- The whole visible stem of a floor reading lamp: it rises from the base, turns level and carries the lamp's head.
- Datum: the shoulder of the foot, on the upright's axis.
- Foot: a plug 13.9 mm across and 12 mm long enters the lower end.
- Head end: the level axis is 1,288 mm up. An equal plug enters there and meets the stem's end face 71 mm from the upright's axis. An M3 set screw reaches that plug from below, 5.5 mm inside the end.
- Load: at most 3.4 N sideways at the top, where the lamp tips. Sway there under 15 mm. A hand may also press down on the shade's rim with 50 N, about 240 mm out from the upright's axis.
- Two leads, 1.8 mm across, run inside; least bend radius 9 mm.
- Room: below the arm, the head's switch passes about 11 mm from the upright's axis.
- Black, indoors, 20,000 a year.

Sway decides the tube. In 16 x 1 mm steel, 3.4 N at 1,288 mm bends it by about 9 mm (F L³ / 3 E I, with I = 1,331 mm⁴). A 12 x 1 tube would sway 22 mm. Stress is no issue: over 166 mm³, the sideways load's 4.4 N m makes about 26 MPa and the hand's 12 N m about 72 MPa, against a yield of 235 MPa. The 8 mm radius also stays clear of the passing switch.

It is one length of stock S235 tube, with no joint to loosen or catch the leads, bent once on a rotary-draw bender. The bend radius is 48 mm, three diameters, which bends over a mandrel without wrinkling. It leaves 23 mm of straight arm, enough for the 12 mm plug. The bender's clamp wants about 32 mm, two diameters, so the arm is bent long and then sawn to length.

The 14 mm bore is reamed at both ends, so the plugs have 0.1 mm for brazing. A 3.4 mm hole in the underside clears the set screw. It is drilled after brazing, and the black powder coat comes last.

The model, in CadQuery:

```python
"""Bent tube."""

import cadquery as cq

BASE_H = 18
TUBE_D, TUBE_WALL = 16, 1
ARM_Z, ARM_L, BEND_R = 1312, 72, 48
FOOT_H = 6
ARM_LIP = 1                                     # lip of the head-end plug, which covers the tube's sawn end
GRUB_Z = -6.5
TUBE_Z = BASE_H + FOOT_H
RISE = ARM_Z - TUBE_Z
SCREW_HOLE = 3.4

path = (
    cq.Workplane("XZ")
    .moveTo(0, 0)
    .lineTo(0, RISE - BEND_R)
    .tangentArcPoint((BEND_R, BEND_R))
    .lineTo(ARM_L - ARM_LIP, RISE)
)
screw_hole = (
    cq.Workplane("XY", origin=(ARM_L + GRUB_Z, 0, RISE))
    .circle(SCREW_HOLE / 2)
    .extrude(-TUBE_D)
)
tube = (
    cq.Workplane("XY")
    .circle(TUBE_D / 2)
    .circle(TUBE_D / 2 - TUBE_WALL)
    .sweep(path)
    .cut(screw_hole)
)

result = tube
```
